- The upper skin of a wall printer's console, which holds the operator's screen. Datum: foot of the console's back, 160 above the floor; x forward, z up, mm.
- Back panel: top edge at x 0, z 998.5. Side panels: inner faces 277 apart, cut to follow this skin.
- Door below: top edge z 705, front face x 196.
- Touch computer: frame 272 × 220, body 238 × 188 and 38 deep, M3 screws on 256 × 204.
- Also a power button (16 thread, 18 flange) and a USB socket (19 thread, 22 flange), both in reach below the screen.
- The operator stands with eyes 1.6 m above the floor, about 0.75 m from the screen.
- Loads: 1.8 kg of computer and the press of a finger.
- Made 300 times a year, for dry rooms.

The screen should face the operator's eyes. Its middle comes to 1,042 mm above the floor, so the eyes are 558 mm higher and 750 mm away, 37 degrees up. A panel sloping at 53 degrees looks exactly there.

The slope is 304 mm long, enough for the 220 mm frame with the button and USB socket below it. At the top a 12 mm flat meets the back panel. At the front the skin drops 49 mm to z 708, 3 mm above the door, and turns back in a 19 mm lip that stiffens the edge.

It is one strip of 1.52 mm 5052 with three bends, laser-cut flat with all its openings. This alloy folds and welds well, and 300 a year doesn't pay for a mould. The 240 × 190 mm opening gives the computer 1 mm all round and stays hidden under its frame. Four 4.2 mm holes take M3 clinch nuts. The skin is welded to back and sides, then powder coated with them.

CAD program (FreeCAD, mm):

```python
"""Console top."""

import math

import FreeCAD as App
import Part
from FreeCAD import Vector

SHEET, BEND_R = 1.52, 1.6  # all covers, and their inside radius
BEND_OUT = SHEET + BEND_R
CLINCH_HOLE = {3: 4.2, 4: 5.4, 6: 8.7}
CONSOLE_W = 280
CONSOLE_H = 1000
SLOPE = 53
FRONT = 176
NOSE = 195
RIDGE = 12
NOSE_H = 708
BROW_H = CONSOLE_H - (NOSE - RIDGE) * math.tan(math.radians(SLOPE))
TOP_LINE = [(0, CONSOLE_H), (RIDGE, CONSOLE_H), (NOSE, BROW_H), (NOSE, NOSE_H), (FRONT, NOSE_H)]
SCREEN_S = 148
BEZEL_SCREWS = (256, 204)
PC_W = 238
PC_H = 188
BUTTON_AT, USB_AT, BUTTON_HOLE, USB_HOLE = (20, 280), (-118, 286), 16.2, 19.2  # y and s
FAR = Vector(0, 1, 0)
BOTH = (-1, 1)


def grid(a, b):
    """The four corners of a pattern a by b."""
    return [(i * a / 2, j * b / 2) for i in BOTH for j in BOTH]


def drilled(d, depth, x=0, y=0):
    """The tool for a plain hole from the face down, with some run-out at both ends."""
    return Part.makeCylinder(d / 2, depth + 2, Vector(x, y, -depth - 1))


def rounded_face(points, radii):
    """A polygon with a radius at the corners that have one."""
    corners = []
    for i, (p, r) in enumerate(zip(points, radii)):
        a = (points[i - 1] - p).normalize()
        b = (points[(i + 1) % len(points)] - p).normalize()
        if r:
            half = a.getAngle(b) / 2
            reach = r / math.tan(half)
            middle = p + (a + b).normalize() * (r / math.sin(half) - r)
            corners.append((p + a * reach, middle, p + b * reach))
        else:
            corners.append((p, None, p))
    edges = []
    for i, (start, middle, end) in enumerate(corners):
        edges.append(Part.LineSegment(corners[i - 1][2], start).toShape())
        if middle is not None:
            edges.append(Part.Arc(start, middle, end).toShape())
    return Part.Face(Part.Wire(edges))


def folded(line, y):
    """The section at y of a sheet folded along line, all bends to the right and the metal lying to its right."""
    outside = [Vector(x, y, z) for x, z in line]
    rights = [FAR.cross((b - a).normalize()) for a, b in zip(outside, outside[1:])]
    mitres = [rights[0], *((a + b) * (1 / (1 + a.dot(b))) for a, b in zip(rights, rights[1:])), rights[-1]]
    inside = [p + m * SHEET for p, m in zip(outside, mitres)]
    bends = len(line) - 2
    return rounded_face(outside + inside[::-1], [0, *[BEND_OUT] * bends, 0, 0, *[BEND_R] * bends, 0])


def on_slope(y, s):
    """A place on the console's sloping face, from the foot of its back: s down from the ridge, x along the wall."""
    cos, sin = math.cos(math.radians(SLOPE)), math.sin(math.radians(SLOPE))
    turn = App.Rotation(FAR, Vector(-cos, 0, sin), Vector(sin, 0, cos), "ZXY")
    return App.Placement(Vector(RIDGE + s * cos, y, CONSOLE_H - s * sin), turn)


half_w = CONSOLE_W / 2 - SHEET
top = folded(TOP_LINE, -half_w).extrude(Vector(0, 2 * half_w, 0))

w, h = (PC_W + 2) / 2, (PC_H + 2) / 2
z = -SHEET - 1
window = rounded_face([Vector(-w, -h, z), Vector(w, -h, z), Vector(w, h, z), Vector(-w, h, z)], [3] * 4)
screen = [window.extrude(Vector(0, 0, SHEET + 2))]
screen += [drilled(CLINCH_HOLE[3], SHEET, x, y) for x, y in grid(*BEZEL_SCREWS)]
for tool in screen:
    top = top.cut(tool.transformed(on_slope(0, SCREEN_S).toMatrix()))

for place, d in ((BUTTON_AT, BUTTON_HOLE), (USB_AT, USB_HOLE)):
    top = top.cut(drilled(d, SHEET).transformed(on_slope(*place).toMatrix()))

result = top
Part.show(result)
```
